Design the housing that joins a ball screw to its servo, 320 a year. Origin: screw axis at its shoulder, y toward the motor.

- Two angular-contact bearings, 20 x 47 x 14, fill y = 0 to 28. A cap with a 33 bore clamps them from the front by M5 screws on a 48 mm square.
- A lock nut, 32 across, follows to y = 51. It is already on the screw when the housing is slid on from the motor end.
- A coupling, 40 x 50, is centred at y = 79; its clamp screws are tightened from above.
- The servo flange seats at y = 115: 80 square, pilot 70 x 3, four M6 on a 90 circle.
- The seat lies 42 below the axis, in a channel 92 wide. It has M6 threads at x = ±20, y = 60 and 89, and 6 mm pins, 7 proud, at x = 0: a round one at y = 12, and a diamond pin at y = 103 that locates only along x.

Thrust peaks at 2.0 kN, or 5.8 kN when a buffer is struck.

Bearings and motor must share one axis, so both seats are bored in a single block of 6061-T6, 84 x 84 x 114.5 mm. Milling suits 320 a year and the bearing fit.

The 47 mm bore is 27.5 mm deep, so the bearings stand 0.5 mm proud and the cap really clamps them. Behind them a 5 mm lip takes the thrust. Its 33 mm opening lets the 32 mm lock nut through.

A pocket of 56 x 66 mm, open at the top, gives the coupling 8 mm beside and below it, and access to its screws. It leaves 14 mm side walls and a 14 mm floor for the four M6 screws. A 44 mm hole in the motor wall makes room for the coupling's end.

At 7 kN each and a friction of 0.15, the screws hold 4.2 kN, twice the peak thrust. In a buffer stop one pin may have to take the other 1.6 kN. Their holes are blind, 10 mm deep.

The model, in OpenSCAD:

```openscad
// Drive block 25. Holds the fixed bearings at its front and the servo at its back, with the coupling in the pocket between.

$fn = 96;
eps = 0.01;

DOWEL_D = 6;
DOWEL_DEPTH = 10;
DOWEL_MOUTH = DOWEL_D + 1;  // with its lead-in

LEAD_IN = 0.5;
BEARING_PROUD = 0.5;  // the fixed bearings stand out of their block, so that the cap clamps them

// Origin on the screw's axis at its shoulder, y toward the motor, the seat below.
seat = 42;  // axis over the seat; the blocks are twice as wide
bolt = 6;
bolt_clear = 6.6;
journal_l = 53;
stub_l = 25;
bearing_d = 47;
bearing_w = 14;
cap_bore = 33;
cap_bolt = 5;
cap_pitch = 48;
coupling_d = 40;
pocket_w = 56;
pocket_floor = 28;  // floor under the axis
motor_wall = 16;
pocket_r = 11;  // corner radius
motor_pilot = 70;
motor_bolt_circle = 90;
motor_shaft_l = 35;

bearings_l = 2 * bearing_w;
stub_end = journal_l + stub_l;
motor_y = stub_end + 2 + motor_shaft_l;
pocket_y = [bearings_l + 5, motor_y - motor_wall];
foot_bolts = [for (x = [-1, 1], y = [journal_l + 7, pocket_y[1] - 10]) [x * (pocket_w / 2 - bolt - 2), y]];
foot_dowels = [[0, 12], [0, motor_y - 12]];
motor_bolts = grid(motor_bolt_circle / sqrt(2));

// Rotations that turn +z to the way a face looks
UP = [0, 0, 0];
DOWN = [180, 0, 0];
FRONT = [90, 0, 0];
BACK = [-90, 0, 0];

function grid(pitch) = [for (u = [-1, 1], v = [-1, 1]) [u * pitch / 2, v * pitch / 2]];

// Holes in a face that looks along way; mouth is the diameter of a 90 degree chamfer or countersink.
module holes(d, points, way, depth, mouth = 0) {
    m = max(d, mouth);
    for (point = points)
        translate(point)
            rotate(way)
                rotate_extrude()
                    polygon([
                        [0, -depth],
                        [d / 2, -depth],
                        [d / 2, -(m - d) / 2],
                        [m / 2 + eps, eps],
                        [0, eps]
                    ]);
}

module drive_pocket() {
    offset(r = pocket_r)
        offset(delta = -pocket_r)
            translate([-pocket_w / 2, pocket_y[0]])
                square([pocket_w, pocket_y[1] - pocket_y[0]]);
}

module housing() {
    difference() {
        translate([-seat, BEARING_PROUD, -seat])
            cube([2 * seat, motor_y - BEARING_PROUD, 2 * seat]);

        translate([0, 0, -pocket_floor])
            linear_extrude(pocket_floor + seat + eps)
                drive_pocket();

        holes(bearing_d, [[0, BEARING_PROUD, 0]], FRONT, bearings_l - BEARING_PROUD, bearing_d + 2 * LEAD_IN);
        holes(cap_bore, [[0, 0, 0]], FRONT, pocket_y[0] + 1);
        holes(motor_pilot, [[0, motor_y, 0]], BACK, 4, motor_pilot + 2 * LEAD_IN);  // the servo's pilot
        holes(coupling_d + 4, [[0, motor_y, 0]], BACK, motor_wall + pocket_r);
        holes(cap_bolt, [for (p = grid(cap_pitch)) [p[0], BEARING_PROUD, p[1]]], FRONT, 3 * cap_bolt);
        holes(bolt, [for (p = motor_bolts) [p[0], motor_y, p[1]]], BACK, motor_wall);
        holes(bolt_clear, [for (p = foot_bolts) [p[0], p[1], -pocket_floor]], UP, seat);
        holes(DOWEL_D, [for (p = foot_dowels) [p[0], p[1], -seat]], DOWN, DOWEL_DEPTH, DOWEL_MOUTH);
    }
}

housing();
```
